The attendant of a photo booth robot opens a rear door and needs fuse, breaker, plugs and main board in front of him. This panel holds them on the frame's cross beam. 150 a year.

Datum: middle of the beam's lower edge, on the face toward the door; u to the right, v up.
- Beam: 25 mm high, M6 threads at u ±120, v 12.5. No access behind it. Two masts, 25 mm wide, rise from it at u ±34, flush with its face toward the door.
- Main board: pressed-in standoffs for 4.2 mm holes at u −58 and 42, v 1 and 55.
- Rail for fuse and breaker: M4 at u 60 and 104, v 14.
- USB hub: M4 at u −92, v −22 and 80.
- Radio receiver: 47 mm wide and 26 mm high, on foam tape, its middle at u −36, v 77.
- Three M12 sockets, 12 mm deep behind their flanges, each with a nut and a lead at the back: u −57, −34 and 38, v −17.
- Printer's hold-down: M4 thumb screw at u 0, v −17.
- Room: 290 mm wide, up to v 110; the printer's top lies at v −39, up to 3 mm higher or lower with the shims under the column.

Everything faces the door, so a flat plate will do, laser-cut without a tool. Aluminium keeps it light and needs no paint.

Nuts can't be fitted behind the rail, where the beam lies, so its screws go into M4 threads in the plate itself, and so do those of the hub and the hold-down. That sets the thickness: 4 mm gives almost six turns of thread. The rail's screws must end short of the beam: M4 × 5, through a 0.8 mm washer and the 1 mm rail, goes 3.2 mm into the plate, about four and a half turns.

The sockets stick out 8 mm at the back, which is why their 12.3 mm holes lie below the beam. The plate reaches down to v −30 for them, 9 mm above the printer, or 6 mm with no shims under the column, and up to v 92 for the hub's upper screw and the receiver. It is 256 mm wide, which leaves 8 mm of plate outside the centres of the two 6.6 mm fixing holes. The corners have a 6 mm radius.

The model, in build123d:

```python
"""Service panel. x is u and y is v; z = 0 is the plate's face toward the door, and its back, at z = -4, lies on the beam."""

import math
from itertools import product as pairs
from build123d import *

RAIL_SCREW_IN = 8
SERVICE, SERVICE_V, SERVICE_SCREW_U = (256, 122, 4), 31, 120
SERVICE_RAIL_AT = (82, 14)
SERVICE_RAIL_LENGTH = 60
BOARD_AT = (-8, 28)
BOARD_SCREWS = (27, 50)
HUB_AT = (-92, 29)
HUB_SCREW = 51
SOCKETS_U, SOCKETS_V = {"Charge": 38, "Tablet": -34, "Camera": -57}, -17  # GX12 with four pins, USB-C, GX12 with two pins
TUBE = 25


def both(value):
    return -value, value


def turned_pair(x, y, turn, reach):
    return [(x + r * round(math.cos(math.radians(turn))), y + r * round(math.sin(math.radians(turn)))) for r in both(reach)]


def around(centre, reach):
    return [(centre[0] + u, centre[1] + v) for u, v in pairs(both(reach[0]), both(reach[1]))]


SERVICE_SCREWS = [(u, TUBE / 2) for u in both(SERVICE_SCREW_U)]
SERVICE_RAIL_THREADS = turned_pair(*SERVICE_RAIL_AT, 0, SERVICE_RAIL_LENGTH / 2 - RAIL_SCREW_IN)
BOARD_POSTS = around(BOARD_AT, BOARD_SCREWS[::-1])
HUB_THREADS = turned_pair(*HUB_AT, 90, HUB_SCREW)
PRINTER_THREAD = (0, SOCKETS_V)
SERVICE_THREADS = [*SERVICE_RAIL_THREADS, *HUB_THREADS, PRINTER_THREAD]

with BuildPart() as panel:
    with BuildSketch():
        with Locations((0, SERVICE_V)):
            RectangleRounded(*SERVICE[:2], 6)
        for holes, d in ((SERVICE_SCREWS, 6.6), ([(u, SOCKETS_V) for u in SOCKETS_U.values()], 12.3), (BOARD_POSTS, 4.2), (SERVICE_THREADS, 4)):
            with Locations(holes):
                Circle(d / 2, mode=Mode.SUBTRACT)
    extrude(amount=-SERVICE[2])

result = panel.part
```
